This wall closes the row side of the left grape hopper, which holds 1.6 t. Make the hopper as roomy as the frame allows.

Datum: x from the front axle, y leftward from the row's middle, z from the ground. The hopper's floor and ends follow (1290, 2380), (1390, 1870), (1640, 1165), (2020, 1190), (2550, 1515), (3680, 1680), (4330, 2740) in x and z. Hoses on the frame reach y 915 in places, up to z 1,700. Above z 2,000 a hinge plate, x 3,450 to 4,480 and z 2,500 to 2,865, has its outer face at y 802.

An 80 mm square support tube passes through, centred at x 1,500, z 1,760. M10 bolts hold cross bars at (1750, 2200), (2600, 2290), (3250, 2350) and (3980, 2760). A 72 mm washer with its nut pokes in at (3720, 2680). Juice, hosing. 300 a year.

The frame is wide below and narrow above, so the wall has a step. Its inner face lies at y 930 low down, to pass the hoses, and at y 805 above z 2,010, flat on the hinge plate. That wins 125 mm of width for the upper hopper.

The hoses set the lower face. The sheet's back is at y 927, 12 mm from them. With the face at y 920 only 2 mm would be left, and a welded hopper 3 m long can stand some 6 mm off true, so it could chafe a pressure hose. Those 10 mm cost about 11 litres of room. The floor and the rear end must match: their designers are asked to move the edges that meet this face from y 920 out to y 930, and to follow the ledge's slope above it.

Between the lower and the upper face a ledge drops 140 mm over those 125 mm, about 48 deg, so berries slide off it. It also stiffens the wall along its length.

All three facets are one sheet of 3 mm stainless 304, laser cut and folded twice. There is no seam at the step to trap juice.

The lower edge follows the floor line and is welded to it. At the rear the sheet rises to z 2,870 to cover the hinge plate as far as the hopper's rear end; the rest of the plate stands out behind. The tube's window is 80.2 mm square, a close fit for welding. Four 11 mm holes take the cross bars' bolts. A 170 mm hole leaves room for the washer, its nut and a socket.

The part in FreeCAD (millimetres):

```python
"""Left inner wall. Here y runs to the right, so the finished wall lies at negative y; it is drawn as the right one and mirrored."""

import FreeCAD as App
import Part
from FreeCAD import Vector
from math import atan2, cos, degrees, sin, tan

X, Y = Vector(1, 0, 0), Vector(0, 1, 0)


def side_point(place, y=0):
    return Vector(place[0], y, place[1])


WELD_PLAY = 0.2
REST_X = 1500
TIP_EYE = (3720, 2680)
HOPPER_IN = 805
SUMP_IN = 930  # the sheet's back, 3 mm nearer the row, clears the hoses at 915 by 12 mm
HOPPER_SHEET = 3
LEDGE_ZS = (1870, 2010)
HOPPER_LINE = [(1290, 2380), (1390, LEDGE_ZS[0]), (1640, 1165), (2020, 1190), (2550, 1515), (3680, 1680), (4330, 2740)]
HOPPER_BACK = HOPPER_IN - HOPPER_SHEET
REST_Z = 1720
TIE_BARS = [(1750, 2200), (2600, 2290), (3250, 2350), (3980, 2760)]
HOPPER_FOOT = (80, 80, 5)


def flat(corners, rise):
    """A flat part of the sheet, from its outline on one face."""
    return Part.Face(Part.makePolygon([*corners, corners[0]])).extrude(rise)


def bend(x0, x1, y, z, centre_y, angle):
    """A bend that begins at the level edge of an upright flat and turns about a line along x."""
    a, b, rise = Vector(x0, y, z), Vector(x1, y, z), Y * -HOPPER_SHEET
    section = Part.Face(Part.makePolygon([a, b, b + rise, a + rise, a]))
    return section.revolve(Vector(0, centre_y, z), X, degrees(angle))


def hopper_at(a, b, z):
    """Where the hopper's line from corner a to corner b passes a height."""
    (x0, z0), (x1, z1) = HOPPER_LINE[a], HOPPER_LINE[b]
    return x0 + (x1 - x0) * (z - z0) / (z1 - z0), z


def make_right_inner_wall():
    (low, high), half = LEDGE_ZS, (HOPPER_FOOT[0] + WELD_PLAY) / 2
    angle = atan2(SUMP_IN - HOPPER_IN, high - low)
    inside = 1.5 * HOPPER_SHEET
    outside = inside + HOPPER_SHEET
    upper_setback, sump_setback = inside * tan(angle / 2), outside * tan(angle / 2)

    upper_z, sump_z = high + upper_setback, low - sump_setback
    upper = [side_point(p, HOPPER_IN) for p in (hopper_at(0, 1, upper_z), hopper_at(5, 6, upper_z), HOPPER_LINE[6], (4140, 2870), (3400, 2870), (3080, 2570), HOPPER_LINE[0])]
    sump = [side_point(p, SUMP_IN) for p in (hopper_at(5, 6, sump_z), hopper_at(1, 2, sump_z), *HOPPER_LINE[2:6])]

    top_y, top_z = HOPPER_IN + upper_setback * sin(angle), high - upper_setback * cos(angle)
    foot_y, foot_z = SUMP_IN - sump_setback * sin(angle), low + sump_setback * cos(angle)
    ledge = [
        side_point(hopper_at(0, 1, top_z), top_y),
        side_point(hopper_at(5, 6, top_z), top_y),
        side_point(hopper_at(5, 6, foot_z), foot_y),
        side_point(hopper_at(0, 1, foot_z), foot_y),
    ]

    # each bend is as wide as the flat below it
    wall = flat(upper, Y * -HOPPER_SHEET).multiFuse([
        bend(ledge[0].x, ledge[1].x, HOPPER_IN, upper_z, HOPPER_IN + inside, angle),
        flat(ledge, Vector(0, -cos(angle), -sin(angle)) * HOPPER_SHEET),
        bend(sump[1].x, sump[0].x, SUMP_IN, sump_z, SUMP_IN - outside, angle),
        flat(sump, Y * -HOPPER_SHEET),
    ]).removeSplitter()

    openings = [Part.makeCylinder(11 / 2, HOPPER_SHEET, side_point(p, HOPPER_BACK), Y) for p in TIE_BARS]
    openings.append(Part.makeCylinder(170 / 2, HOPPER_SHEET, side_point(TIP_EYE, HOPPER_BACK), Y))
    window = Part.makeBox(2 * half, HOPPER_SHEET, HOPPER_FOOT[1] + WELD_PLAY, Vector(REST_X - half, SUMP_IN - HOPPER_SHEET, REST_Z - WELD_PLAY / 2))
    corners = [e for e in window.Edges if abs(e.Length - HOPPER_SHEET) < 1e-6]
    openings.append(window.makeFillet(2 * HOPPER_FOOT[2], corners))
    return wall.cut(openings)


piece = make_right_inner_wall()

result = piece.mirror(Vector(0, 0, 0), Y)
Part.show(result)
```
